The robot's pipework lies under a sheet cover. Design the cover's rear side panel; both sides should use the same piece. Datum: x rearward, y from the middle, z from the ground.

The panel's inner face stands at y = 265. Above, it is welded to the deck's sloping shoulder at z = 552; behind, to the rear wall at x = 578. In front, another panel ends at x = −54.5. The two aren't welded to each other, but must stay level: a strap behind the joint has an M5 thread at x = −41, z = 462.

The rubber track's edge runs at y = 275 and wanders by 2 mm; the track's top is at z = 455. The hull's top is at z = 340. Air must get in and out near the front end, while spray hits the panel from outside. 200 a year.

Only 8 mm remain between the panel's inner face and a wandering track, so the panel is flat: up to z = 455, a fold or rib that stands out more than 6 mm would be rubbed off. Higher up there is room, but louvres pressed outward would make a left and a right piece. It is 2 mm DC01, cut by laser, then welded in and painted with the cover. That leaves 6 mm to the track at its worst.

It reaches from x = −53.5 to 578, which leaves a 1 mm joint to the front panel, and from z = 360 to 552. The lower edge stays 20 mm above the hull, so water that gets in runs out again.

One 5.5 mm hole takes the M5 screw into the strap and keeps the two panels level at the joint.

Four slots, 56 × 4 mm, let the air through. They lie between z = 483 and 514, and each is set 4 mm further back than the one above. A flat sheet has no left or right until it is painted, so the same blank serves both sides.

The model, in CadQuery:

```python
"""Side wall, drawn lying flat: x is the brief's x, y its height z above the ground, and z runs through the sheet."""

import cadquery as cq

CLEAR = {3: 3.4, 4: 4.5, 5: 5.5, 6: 6.6, 8: 9, 10: 11, 12: 13.5, 16: 18}
SKIN_T = 2
DECK_Z = 577
SKIRT_Z = 360
SHOULDER = 25
TAIL_X = 578
CROSS_SEAM = (-54.5, -53.5)  # runs over deck and walls, between the vents
SEAM_SCREW = (-41, 462)


def vented_wall(x0, x1, vent):
    vents = (
        cq.Workplane("XY")
        .pushPoints([(vent + 4 * row, 512 - 9 * row) for row in range(4)])
        .slot2D(56, 4)
        .extrude(SKIN_T)
    )
    return (
        cq.Workplane("XY")
        .box(x1 - x0, DECK_Z - SHOULDER - SKIRT_Z, SKIN_T, centered=False)
        .translate((x0, SKIRT_Z, 0))
        .cut(vents)
    )


seam_hole = cq.Workplane("XY").center(*SEAM_SCREW).circle(CLEAR[5] / 2).extrude(SKIN_T)
wall = vented_wall(CROSS_SEAM[1], TAIL_X, -18).cut(seam_hole)

result = wall
```
